When a robot motor loses power, six springs push this plate against a friction disc; when power returns, a magnet pulls it back 0.12 mm. It slides but must not turn.

The magnet's face is the datum. Its poles are rings of 9 to 16 mm and 23 to 32.9 mm across, and up to 0.15 mWb passes through the plate between them. The springs press with 8 N each on a 28 mm circle, every 60° from 0°. Three fixed posts, 3.5 mm across, stand on the same circle at 30°, 150° and 270°. The friction disc is 24 mm across, and its near face is at 2.12 mm with the brake closed.

The plate takes half the brake's torque, 0.17 N m, and may add at most 0.5° of play. The shaft in its middle is 8 mm, the housing round it 33 mm. 6,000 a year.

Flat, magnetic and needed by the thousand: this is a stamping in soft steel, with both faces ground afterwards because the stroke is only 0.12 mm.

Thickness follows from the gap between magnet and friction disc: 2.12 less the 0.12 mm stroke leaves 2 mm. The flux crosses the plate at the edge of the inner pole, through π × 16 × 2 = 100 mm². That is 1.5 T, near the steel's limit but usable.

Three notches, 3.6 mm wide and open at the rim, fit round the posts. Their 0.1 mm of play at 14 mm radius is 0.4°. The posts share 0.17 / 0.014 = 12 N, which is little for the edges. The mouths of the notches are rounded to 1 mm.

The plate is 32 mm across, 0.5 mm clear of the housing all round, and covers nearly the whole outer pole. Its 9 mm bore clears the shaft.

The model, in CadQuery:

```python
"""Armature."""

from math import hypot
import cadquery as cq

YOKE_BORE_D = 9
BRAKE_PCD = 28
BRAKE_SCREW_ANGLES = (30, 150, 270)
ARMATURE_D = 32
ARMATURE_T = 2
NOTCH_W = 3.6


notches = (
    cq.Workplane("XY")
    .polarArray(BRAKE_PCD / 2 + 2, BRAKE_SCREW_ANGLES[0], 360, len(BRAKE_SCREW_ANGLES))
    .slot2D(4 + NOTCH_W, NOTCH_W)
    .extrude(ARMATURE_T)
)

armature = (
    cq.Workplane("XY")
    .circle(ARMATURE_D / 2)
    .circle(YOKE_BORE_D / 2)
    .extrude(ARMATURE_T)
    .cut(notches)
    .edges("|Z")
    .filter(lambda e: hypot(e.Center().x, e.Center().y) > ARMATURE_D / 2 - 0.01 and abs(e.Center().y) > 0.01)
    .fillet(1)
)

result = armature
```
